- Takes the current from one end of a fuel cell block and leads it out to a cable lug.
- Current: 36 A continuous. Air round it is warm and moist.
- Datum: centre of the cell face, x across, y up.
- Cells: 156 × 62 mm, pressed against the whole face.
- Gas passes at x = ±68 through 6 mm holes. An O-ring of 7 mm bore seals against the face round each.
- Insulating sleeves, 6 mm outside, run through the stack at (±45, ±31.5).
- Lug: M4 screw at (26, 42), on an insulating ear 18 mm wide. A rubber boot covers it up to y = 48.3.
- Needed: 100 a year.

This is a flat conductor that must touch every part of the cell face and seal round two gas holes. Copper sheet of 0.5 mm, cut by laser, does both. It needs no bend, because the tab runs straight up in the same plane.

The outline follows the cell, 156 × 62 mm, so no area is left without contact. The gas holes are 6 mm, inside the O-rings' 7 mm bore, so each ring lies on unbroken sheet. The sleeves pass through 6.2 mm cuts at the edges, which also line the sheet up.

The tab is 14 mm wide, narrower than its ear, and ends at y = 48 under the boot. Beside the 4.5 mm screw hole, (14 − 4.5) × 0.5 = 4.75 mm² carries 36 A at 7.6 A/mm². That is acceptable over so short a neck with a lug clamped on it.

Bare copper would tarnish in moist air and raise the contact resistance, so after cutting it gets 1 µm of gold over 3 µm of nickel. Without the nickel, copper would creep through the thin gold and tarnish all the same.

CAD program (CadQuery, mm):

```python
"""Collector."""

import cadquery as cq

SIDES = (-1, 1)
CLEAR = {2.2: 2.5, 2.5: 2.9, 2.9: 3.2, 3: 3.4, 4: 4.5}


def corners(x, y):
    return [(i * x, j * y) for i in SIDES for j in SIDES]


CELL_W = 156
CELL_H = 62
GAS_X = 68
GAS_D = 6
COLLECTOR_T = 0.5
TIE_RODS = corners(45, 31.5)
SLEEVE_D = 6
TAB_X = 26
TAB_W = 14
TAB_V = 42
TAB_TOP = 48
GAS_HOLES = [(s * GAS_X, 0) for s in SIDES]

tab = (
    cq.Workplane("XY")
    .center(TAB_X, TAB_TOP - TAB_TOP / 4)
    .rect(TAB_W, TAB_TOP / 2)
    .extrude(COLLECTOR_T)
    .edges("|Z")
    .fillet(3)
)

collector = (
    cq.Workplane("XY")
    .rect(CELL_W, CELL_H)
    .extrude(COLLECTOR_T)
    .edges("|Z")
    .fillet(2)
    .union(tab)
    .faces(">Z")
    .workplane(origin=(0, 0, 0))
    .pushPoints(GAS_HOLES)
    .hole(GAS_D)
    .pushPoints(TIE_RODS)  # the sleeved tie rods line the plates up
    .hole(SLEEVE_D + 0.2)
    .pushPoints([(TAB_X, TAB_V)])
    .hole(CLEAR[4])
)

result = collector
```
